A small robot's eyes appear on a colour display behind this window, which should look like one dark, glossy face when the display is off. It is bonded into a pale frame's recess, 40.1 mm wide, 19.7 mm high and 1.05 mm deep, shaped as a superellipse of exponent 4.2 whose ends lean in by 1.5° from mid-height toward top and bottom, with a 30.4 × 15.2 mm opening in its floor; a camera's trim ring, 3.4 mm across, is centred on the recess's top edge and must stay uncovered. Fingers, sleeves and pocket lint rub it daily, and 50,000 are made a year.

Gloss, clarity and resistance to rubbing favour acrylic over softer clear plastics. A smoked grade darkens the face and lets the lit picture through, but it doesn't hide the frame's opening by itself: one that passes 30% of the light still returns 0.3² = 9% of what the pale floor reflects, against next to nothing from the dark display. So the back is printed black all round a clear middle of 30 × 14.8 mm, with corners of 0.6 mm radius. The print covers the opening's edge by 0.2 mm on every side, against 0.05 mm of play and about 0.1 mm of error in the print. The display's picture is 30 × 14.4 mm, so some 0.15 mm of it may be lost at one end. The ink is one made for acrylic, because the bond to the frame pulls on it. From the side, the opening's pale walls, 1 mm deep, would still show past the print; the frame's designer is asked to blacken them.

The back is flat for bonding. The front is crowned, with a radius of 450 mm across and 160 mm from top to bottom, so it catches the light as a face would and doesn't look like a pane. The crown is gentle enough that the thickness changes only from 1.55 mm in the middle to about 1.0 mm in the corners. That keeps distortion of the picture small and brings the corners level with the recess's rim.

The outline is 40 × 19.6 mm, which leaves 0.05 mm all round. A round bite of 3.46 mm in the top edge clears the camera's ring, so the camera looks past the smoked plastic.

It is injection moulded with the crown polished into the cavity. The gate is on one end, low enough for the frame to hide its mark. It is milled off flush, in a fixture that holds the window by its outline, since the recess leaves only 0.05 mm there for a stub and nippers would leave more.

CAD program (CadQuery, mm):

```python
"""Face window. Crowned both ways: R 450 across and R 160 from top to bottom.

It is drawn where it sits in the robot: it looks along +x with z up, its back lies at x = 23.1 on the recess's floor, and its middle is at y = 0, z = 62.2.
The back is printed black all round a clear middle of 30 x 14.8 with corners of R 0.6. The gate, on one end, is milled off flush.
"""

import math
import cadquery as cq

SKIN_DRAFT = 1.5
FACE_Z, WINDOW_W, WINDOW_H, WINDOW_N, WINDOW_X, WINDOW_CROWN = 62.2, 40, 19.6, 4.2, 23.1, 24.65
CAMERA_Z = FACE_Z + WINDOW_H / 2
SURROUND_D = 3.4


def arch(half, high, n):
    """Half a superellipse, from (half, 0) over (0, high) to (-half, 0), as points and end tangents. n: 2 an ellipse, 5 nearly square. It leans in by the draft."""
    lean = math.tan(math.radians(SKIN_DRAFT)) * high
    rays = [(math.cos(k * math.pi / 16), math.sin(k * math.pi / 16)) for k in range(17)]
    unit = [(c / (r := (abs(c) ** n + abs(s) ** n) ** (1 / n)), s / r) for c, s in rays]
    points = [cq.Vector((half - lean * v) * u, high * v) for u, v in unit]
    ways = [cq.Vector(-lean, way * high).normalized() * (high * math.pi / 16) for way in (1, -1)]
    return points, ways


across, upright = 450, 160
crown_edge = across - upright + math.sqrt(upright**2 - 15**2)
axis_x = WINDOW_CROWN - across
window = (
    cq.Workplane("XZ", origin=(axis_x, 0, FACE_Z))
    .moveTo(across - 4, -15)
    .lineTo(crown_edge, -15)
    .threePointArc((across, 0), (crown_edge, 15))
    .lineTo(across - 4, 15)
    .close()
    .revolve(8, (0, 0, 0), (0, 1, 0))
    .rotate((axis_x, 0, 0), (axis_x, 0, 1), -4)
)

points, ways = arch(WINDOW_W / 2, WINDOW_H / 2, WINDOW_N)
knots = list(range(17))
pane = (
    cq.Workplane("YZ", origin=(WINDOW_X, 0, FACE_Z))
    .spline(points, tangents=ways, parameters=knots, scale=False)
    .spline([p * -1 for p in points], tangents=[w * -1 for w in ways], parameters=knots, scale=False)
    .wire()
    .extrude(2)
    .intersect(window)
)

camera = (
    cq.Workplane("ZY", origin=(26, 0, CAMERA_Z))
    .circle((SURROUND_D + 0.06) / 2)
    .extrude(26 - WINDOW_X)
)

result = pane.cut(camera)
```
